- Closes the top of a turning litter drum and forms the outer wall of a pocket that holds 5.1 kg of clean litter while the drum is upside down.
- Datum: drum centre, X right, Y along the axis, Z up; angles from +X toward +Z. It continues the skin: radius 239 mm at y = 0, 217 at ±158, 162 at ±196.
- Opening: right edge at z = 93.5, left edge at 119°, ends on a 141.5 mm radius, the two left corners rounded to 28 mm. A seat 6 mm wide, half the wall thick, runs round it, except over a 228 mm port at the left.
- Right shell: five barbs, whose tips stand 9 mm in from its inside and catch 1 mm deep, at y = 0, ±50 and ±125. The middle one is at x = 208, z = 91.
- End walls: screws at radius 132.5, 50° and 72°, each in a recess half the wall deep and 5.2 mm in radius that widens toward the opening. The gear's flange covers them at the -Y end, the entrance rim at the +Y end.
- Pocket wall inside: toward the cover it is a flat that faces 70°, 152.2 mm from the axis. Screw bosses at x = -96, z = 205, y = ±37 and x = -89, z = 202, y = ±112. Its foot must be shut against litter.
- 30,000 a year.

About 50 N of litter slides over the right edge and lies on the inside, so the edges mustn't lift. I mould the cover in ABS, 2.3 mm thick, drawn at 70°, the way it lifts off.

Its border is thinned to the outer half of the wall and lies on the seat. Over the port the left edge keeps its full thickness, because nothing supports it there.

Inside the right edge stands a rib 18 mm high with five windows. It springs over the barbs and snaps behind them, so that edge needs no screws. A second rib at 115° meets the pocket wall. Four screws in wells pull the two together, which shuts the pocket's foot and stiffens the port's upper edge.

At each end two tabs reach in to the screws at radius 132.5.

The part in build123d (millimetres):

```python
"""Top cover. The outer wall of the pocket for clean litter."""

from functools import cache
from math import cos, radians, sin, sqrt, tan
from build123d import *

DRUM_R = 239
DRUM_ARCS = ((950, 5), (260, 22), (62, 88))  # the end walls run on as 2 degree cones, for draft
END_Y = 197  # end wall, at the edge of the gear's flange
WALL = 2.3
THIN = 2.2  # wall of the pieces inside
RIB = 1.4
DRAFT = 0.6
FAR = 260  # beyond the drum
COVER_Z, COVER_R, COVER_ANGLE, COVER_CORNER = 93.5, 141.5, 119, 28  # right edge, end edges, left edge, its corner
COVER_GAP = 0.4
COVER_WAY = 70  # the way the cover lifts off
EAR_R, EAR_L = 5, 16  # its tabs, under flange and rim
LAP, LAP_PLAY = 6, 0.3  # the cover lies all round on a half lap of the side shells
EDGE_RIB_Z, EDGE_RIB_Y, EDGE_RIB_H = 105, 160, 18  # rib inside its right edge
WINDOW_Y, WINDOW_SILL, WINDOW_W, WINDOW_H = (-125, -50, 0, 50, 125), 14.5, 4, 3.5  # windows in that rib: places, sill below its root, and size
LAND_ANGLE, LAND_Y, LAND_H = 115, 160, 20  # rib inside its left edge, on which the pocket wall is screwed tight
CLEAR = 3.2
SINK = 6
BOSS_D, SOCKET_D, SEAT = 6.4, 9.2, 2.2  # boss with a pilot hole; boss with a counterbore; floor under a head
SOCKET_H = 1.5
TIE_R = 132.5  # circle of the screws under flange and rim
PORT_W = 228
POCKET_D = 150  # from the axis, well outside the entrance
POCKET_ANGLES = (35, 70)  # the ways its two flats face
COVER_TIES = (50, 72)
STRUTS, STRUT_BOSS_H = ((-160, 37), (-153, 112)), 7.5  # screws through the cover into the second flat: place along it, and y
ENDS = (-1, 1)  # gear, entrance
DOWN = (Align.CENTER, Align.CENTER, Align.MAX)


def polar(r, angle):
    return r * cos(radians(angle)), r * sin(radians(angle))


def facing(angle, origin=(0, 0, 0)):
    """A plane whose normal points at this angle round the axis; its y is the drum's."""
    x, z = polar(1, angle)
    return Plane(origin, x_dir=(z, 0, -x), z_dir=(x, 0, z))


def axial(r, angle, y, end):
    """A place on a circle round the axis, y from the middle, with z outward at that end: -1 gear, 1 entrance."""
    x, z = polar(r, angle)
    return Location(Plane((x, end * y, z), x_dir=(1, 0, 0), z_dir=(0, end, 0)))


def strut_places(height):
    """The places of the screws between cover and pocket wall, at this height over the wall's pocket side, with z outward."""
    return [facing(POCKET_ANGLES[1]).location * Pos(x, end * y, POCKET_D + THIN + height) for x, y in STRUTS for end in ENDS]


def profile(radius, arcs, inset):
    """Points (y, r) on a run of tangent arcs, from the crown to the start of the end wall."""
    y, r, start, points = 0, radius - inset, 0, [(0, radius - inset)]
    for size, end in arcs:
        size -= inset
        for slope in (start + (end - start) * k / 6 for k in range(1, 7)):
            points.append((y + polar(size, slope)[1] - polar(size, start)[1], r + polar(size, slope)[0] - polar(size, start)[0]))
        (y, r), start = points[-1], end
    return points


def crown(y, radius=DRUM_R, arcs=DRUM_ARCS, inset=0):
    """The barrel's radius this far from the middle."""
    points = profile(radius, arcs, inset)
    (y0, r0), (y1, r1) = next(pair for pair in zip(points, points[1:]) if pair[1][0] > abs(y))
    return r0 + (r1 - r0) * (abs(y) - y0) / (y1 - y0)


def edge_root(r):
    """Where the rib inside the cover's right edge stands on this circle of the barrel."""
    return sqrt(r ** 2 - EDGE_RIB_Z ** 2), EDGE_RIB_Z


def window_places():
    """The sills of that rib's windows, on its outer face, with x the way the cover lifts off and z inward."""
    roots = [(y, *edge_root(crown(y, inset=WALL / 2))) for y in WINDOW_Y]
    return [facing(COVER_WAY + 90, (x, y, z)).location * Pos(-WINDOW_SILL, 0, -RIB / 2) for y, x, z in roots]


@cache
def barrel(inset=0, radius=DRUM_R, arcs=DRUM_ARCS, drop=0):
    """The drum's solid body, so far inside its skin."""
    points, slope = profile(radius, arcs, inset), arcs[-1][1]
    tip = points[-1][0] + points[-1][1] / tan(radians(slope))
    along, down = polar(1, slope)
    with BuildPart() as body:
        with BuildSketch(Plane((0, 0, -drop), x_dir=(0, 1, 0), z_dir=(-1, 0, 0))):
            with BuildLine():
                skin = Spline([(-y, r) for y, r in points[:0:-1]] + points, tangents=((along, down), (along, -down)), tangent_scalars=(1, 1))
                Polyline(skin @ 1, (tip, 0), (-tip, 0), skin @ 0)
            make_face()
        revolve(axis=Axis((0, 0, -drop), (0, 1, 0)))
    return body.part


def peg(d, length, draft=DRAFT):
    """A round boss or core pin that is d across on z = 0 and widens down to -length; a negative draft narrows it."""
    with BuildPart() as body:
        Cone(d / 2 + length * tan(radians(draft)), d / 2, length, align=DOWN)
    return body.part


def blade(length, height, thickness=RIB):
    """A drafted rib along x, whose top edge lies on z = 0."""
    with BuildPart() as rib:
        with BuildSketch():
            Rectangle(length, thickness)
        with BuildSketch(Plane.XY.offset(-height)):
            Rectangle(*(size + 2 * height * tan(radians(DRAFT)) for size in (length, thickness)))
        loft(ruled=True)
    return rib.part


@cache
def cover_zone(grow, tabs=False):
    """The cover's outline seen along the axis, grown all round, as a prism through the drum."""
    with BuildPart() as zone:
        with BuildSketch(Plane.XZ) as outline:
            with Locations((0, COVER_Z - grow)):
                Rectangle(4 * FAR, FAR, align=(Align.CENTER, Align.MIN))
            with Locations(Rot(0, 0, COVER_ANGLE) * Pos(0, grow)):
                Rectangle(4 * FAR, 3 * FAR, align=(Align.CENTER, Align.MAX), mode=Mode.INTERSECT)
            Circle(COVER_R - grow, mode=Mode.SUBTRACT)
            fillet(outline.vertices().sort_by_distance((*polar(COVER_R, COVER_ANGLE), 0))[0], COVER_CORNER + grow)
            for angle in COVER_TIES if tabs else ():
                with Locations(Pos(*polar(TIE_R, angle)) * Rot(0, 0, COVER_WAY)):
                    r = EAR_R + grow
                    Polygon((-0.5, 0.05 - r), (EAR_L, -r - 2), (EAR_L, r + 2), (-0.5, r - 0.05), align=None)
                    Circle(r)
        extrude(amount=FAR, both=True)
    return zone.part


def window(length):
    """A window through the cover's rib, drawn outward over this length."""
    return Pos(WINDOW_H / 2, 0, 2 * RIB) * blade(WINDOW_H, length, WINDOW_W)


def edge_rib(reach, height, root):
    """A rib along the cover's inside, standing the way the cover lifts off; root gives its place on a circle of the barrel."""
    half = [(y, r) for y, r in profile(DRUM_R, DRUM_ARCS, WALL / 2)[::3] if y < reach]
    with BuildPart() as rib:
        for y, r in [(-y, r) for y, r in half[:0:-1]] + half:
            with BuildSketch(Plane.XZ.offset(-y)):
                with Locations(Pos(*root(r)) * Rot(0, 0, COVER_WAY + 90)):
                    Trapezoid(RIB + 0.3, height, 90 - DRAFT, align=(Align.CENTER, Align.MIN))
        loft()
    return rib.part


wall = facing(POCKET_ANGLES[1]).offset(POCKET_D + THIN)
with BuildPart() as cover:
    add(cover_zone(-COVER_GAP / 2, True))
    add(barrel(), mode=Mode.INTERSECT)
    add(barrel(WALL), mode=Mode.SUBTRACT)
    # Half lap all round; over the port the edge keeps its whole thickness
    with BuildPart(mode=Mode.SUBTRACT):
        add(barrel(WALL / 2))
        add(cover_zone(-LAP - LAP_PLAY), mode=Mode.SUBTRACT)
        with Locations((-FAR / 2, 0, 0)):
            Box(FAR, PORT_W - 2, 2 * FAR, mode=Mode.SUBTRACT)
    # The right rib has windows for the shell's barbs; the left one shuts the pocket's foot
    add(edge_rib(EDGE_RIB_Y, EDGE_RIB_H, edge_root))
    with Locations(window_places()):
        add(window(3 * RIB), mode=Mode.SUBTRACT)
    add(split(edge_rib(LAND_Y, LAND_H, lambda r: polar(r, LAND_ANGLE)), wall, mode=Mode.PRIVATE))
    # Wells for the screws that draw the pocket wall against that rib
    with BuildPart():
        with Locations([seat * Rot(180, 0, 0) for seat in strut_places(STRUT_BOSS_H - SOCKET_H)]):
            add(peg(SOCKET_D - 0.4, 30))
        add(barrel(WALL / 2), mode=Mode.INTERSECT)
    with Locations([seat * Rot(180, 0, 0) for seat in strut_places(STRUT_BOSS_H + SEAT)]):
        add(peg(SINK, 30), mode=Mode.SUBTRACT)
    with Locations(strut_places(STRUT_BOSS_H)):
        add(peg(BOSS_D + 0.3, 2, 8), mode=Mode.SUBTRACT)
        Cylinder(CLEAR / 2, 8, mode=Mode.SUBTRACT)
    with Locations([axial(TIE_R, a, END_Y, end) for a in COVER_TIES for end in ENDS]):
        Cylinder(CLEAR / 2, 12, mode=Mode.SUBTRACT)

result = cover.part
```
